Base plate of a 1.4 m tall, 75 kg indoor robot; 100 a year. Datum: drive axis, x rearward, mm. Underside 97 above the floor.

- Shell forks grip its round edge, bottoming at radius 238.5.
- Below: casters (-163, ±80), (172, ±62), M5 on 41 × 41; clevises (-90, ±136), M5 from above on 22 × 42; M6 studs (64, ±136).
- Passing through: tyres 140 × 44, centres (0, ±190), 70 high; arms 28 wide, y ±136, x -12 to 30.
- M6 posts: (-130, ±92), (76, ±92).
- M6 feet, screws flush on top: (-222, ±29), (±130, ±175), (222, 0).
- M4 on top: (±42, ±89), (203, ±20), (-143, ±20), (-206, ±32), (86, 130), (164, 130).
- Floor sensors: radius 222, at the front and 43° to each side; 12 mm eyes, M3 28 apart.
- Leads: 30 mm grommets (5, ±98); 24 mm at the rim, 59° either side of the front and 59° from the rear toward +y.

The plate carries every wheel load and is the datum for nearly everything else, so all its holes should come from one set-up. Laser cutting does that, and the taps follow the cut holes.

I take 5 mm mild steel, zinc plated. An M5 thread gets more than five turns in it, so the caster screws need no nuts. The plate weighs about 6 kg, which is welcome so near the floor of a tall robot.

The disc has a radius of 238, half a millimetre inside the forks. Each tyre gets a bay 150 wide and open to the rim: 5 mm more than the tyre's diameter at each end, and 3 mm free beside its inner face. A narrower bay, 64 wide, runs 46 mm further in and clears the arm's side by 3 mm. Inner corners have a radius of 6.

The seven foot holes are countersunk on top, so that units can stand over them. The rim leads pass through open notches.

The part in CadQuery (millimetres):

```python
"""Bottom plate. It is drawn with its underside at z = 0, which is 97 above the floor."""

from math import cos, radians, sin
import cadquery as cq


def sind(angle):
    return sin(radians(angle))


def cosd(angle):
    return cos(radians(angle))


def polar(r, angle):
    """A place in plan; angles count from the rear (+x) toward the robot's right (+y)."""
    return (r * cosd(angle), r * sind(angle))


def both(*values):
    return [side * v for v in values for side in (-1, 1)]


def grid(dx, dy, at=(0, 0)):
    """The corners of a pattern dx by dy about a place; a pair if one size is 0."""
    return sorted({(at[0] + x, at[1] + y) for x in both(dx / 2) for y in both(dy / 2)})


CLEAR = {3: 3.4, 4: 4.5, 5: 5.5, 6: 6.6, 8: 9, 2.2: 2.7, 2.9: 3.4, 3.5: 4.5}  # clearance holes by screw
SINK = {3: 6.72, 4: 8.96, 6: 13.44}  # heads to ISO 10642
BUMPER_LEAD = 239
CHARGE_HOLES = grid(0, 64, (206, 0))
LIGHT_LEAD = 59
PLATE_R = 238
PLATE_Z = 97
PLATE_T = 5
POSTS = grid(206, 184, (-27, 0))
TIP_FEET = grid(0, 58, (-222, 0)) + grid(260, 350) + [(222, 0)]  # they hang 15 mm over the floor, and catch the robot when it is pulled over
PLATE_TOP = PLATE_Z + PLATE_T
CASTERS = grid(0, 160, (-163, 0)) + grid(0, 124, (172, 0))
CASTER_PITCH = 41
CASTER_HOLES = [p for at in CASTERS for p in grid(CASTER_PITCH, CASTER_PITCH, at)]
GROMMET_D = 30
WHEEL_D = 140
WHEEL_W = 44
TRACK = 380
ARM_Y = 136
ARM_W = 28
PIVOT_X = -90
CLEVIS_T = 10
CLEVIS_IN = 32
CHEEK_MID = (CLEVIS_IN + CLEVIS_T) / 2
CLEVIS_BOLTS = grid(22, 2 * CHEEK_MID)
CLEVIS_HOLES = [(PIVOT_X + x, middle + y) for middle in both(ARM_Y) for x, y in CLEVIS_BOLTS]
BAY_HALF = 32
SPRING_X = 64
SPRINGS = grid(0, 2 * ARM_Y, (SPRING_X, 0))
BATTERY = (300, 150, 78)
BATTERY_X = 30
STRAP_X = 42
STRAP_HOLE = 89
STRAP_HOLES = grid(2 * STRAP_X, 2 * STRAP_HOLE)
CHOCK_SCREWS = grid(0, 40, (19, 0))
PAD_FITTED = 4
CHOCK_X = BATTERY[0] / 2 + PAD_FITTED
CHOCK_HOLES = [(BATTERY_X + side * (CHOCK_X + x), y) for side in (-1, 1) for x, y in CHOCK_SCREWS]
STANDBY_AT = (125, 130)
STANDBY_EARS = grid(78, 0)
STANDBY_HOLES = [(STANDBY_AT[0] + x, STANDBY_AT[1] + y) for x, y in STANDBY_EARS]
CLIFF_R = 222
CLIFF_ANGLES = (223, 180, 137)
CLIFF_PITCH = 28
EYE_D = 12
ON_CLIFFS = [cq.Location((*polar(CLIFF_R, a), PLATE_TOP), (0, 0, 1), a - 90) for a in CLIFF_ANGLES]
MOTOR_WAYS = grid(0, 196, (5, 0))


def spot(frame, x=0, y=0, z=0):
    """Where a point of a frame lies in the product."""
    return (frame * cq.Location((x, y, z))).toTuple()[0]


CLIFF_HOLES = [spot(on, *at)[:2] for on in ON_CLIFFS for at in grid(CLIFF_PITCH, 0)]
DOCK_HOLES = [(-x, y) for x, y in CHARGE_HOLES]
PLATE_TAPS = {6: SPRINGS, 5: CASTER_HOLES, 4: STRAP_HOLES + CHOCK_HOLES + DOCK_HOLES + STANDBY_HOLES, 3: CLIFF_HOLES}


def bays(length, places):
    """Cutters for a pair of bays with rounded corners."""
    return cq.Workplane("XY").pushPoints(places).rect(length, 100).extrude(PLATE_T).edges("|Z").fillet(6)


plate = (
    cq.Workplane("XY")
    .circle(PLATE_R)
    .extrude(PLATE_T)
    .cut(bays(WHEEL_D + 10, grid(0, TRACK - WHEEL_W + 94)))  # wheel bays
    .cut(bays(2 * BAY_HALF, grid(0, 2 * ARM_Y - ARM_W + 94)))  # the arms rise into these
    .faces(">Z")
    .workplane(origin=(0, 0, PLATE_T))
)

# Round holes; each pattern is {diameter: places}.
for pattern in (
    {24: [polar(PLATE_R - 2, a) for a in (BUMPER_LEAD, 180 - LIGHT_LEAD, LIGHT_LEAD)]},
    PLATE_TAPS,
    {CLEAR[6]: POSTS, CLEAR[5]: CLEVIS_HOLES, GROMMET_D: MOTOR_WAYS, EYE_D: [polar(CLIFF_R, a) for a in CLIFF_ANGLES]},
):
    for d, places in pattern.items():
        plate = plate.pushPoints(places).hole(d)

result = plate.pushPoints(TIP_FEET).cskHole(CLEAR[6], SINK[6], 90)
```
